Between a foot and a head, both of weldable steel, this member holds a robot arm up. The foot's shoulder lies 56 mm above the floor and the head's 481.5 mm. Each has a centring plug of Ø133.9, 14 mm long on the foot and 6 mm on the head, and the head's neck is Ø139.7 where the two meet and should run on flush. The arm tilts the column with up to 220 N m, and the column's bending may move the tool, 800 mm out, by no more than 0.2 mm. A thin cable passes inside. 50 a year are wanted, for indoor use.

The neck's diameter is that of a standard structural tube, 139.7 mm, so I cut 425.5 mm of it in S235 and weld it at both ends.

The tube's own bore is too rough to centre anything, so both ends are bored to 134 mm, 16 deep, with a small lead-in. That decides the wall. A 3 mm tube has 133.7 inside, and boring would take only 0.15 mm a side, which would not clean up all round. With 4 mm the seats clean up and 2.85 mm stays.

Strength is no issue: at the bored end 220 N m gives about 5 MPa. Stiffness is also ample. Even with the full moment along its whole length, the tube tilts by 0.00011 rad, or 0.1 mm at the tool.

CAD program (FreeCAD, mm):

```python
"""Column tube. z = 0 is its lower end, on the foot's shoulder, 56 mm above the floor; +z is up."""

import FreeCAD as App
import Part
from FreeCAD import Vector

LEAD = 0.5
BASE_SEAT = 45
MOUNT_Z = 535.5
TUBE_D, TUBE_WALL = 139.7, 4  # EN 10219 tube
TUBE_SEAT = (134, 16)  # bored in both ends, wider than any bore that the standard allows
FOOT_H = 11
HEAD_H = 54
TUBE_FROM, TUBE_TO = BASE_SEAT + FOOT_H, MOUNT_Z - HEAD_H


def section(points):
    """The half section of a round piece through (r, z) corners."""
    corners = [Vector(r, 0, z) for r, z in points]
    return Part.Face(Part.makePolygon(corners + corners[:1]))


def column_tube_section():
    outer, inner, seat, deep, length = TUBE_D / 2, TUBE_D / 2 - TUBE_WALL, TUBE_SEAT[0] / 2, TUBE_SEAT[1], TUBE_TO - TUBE_FROM
    return section([
        (seat + LEAD, 0),
        (outer, 0),
        (outer, length),
        (seat + LEAD, length),
        (seat, length - LEAD),
        (seat, length - deep),
        (inner, length - deep),
        (inner, deep),
        (seat, deep),
        (seat, LEAD),
    ])


tube = column_tube_section().revolve(Vector(0, 0, 0), Vector(0, 0, 1), 360)

result = tube
Part.show(result)
```
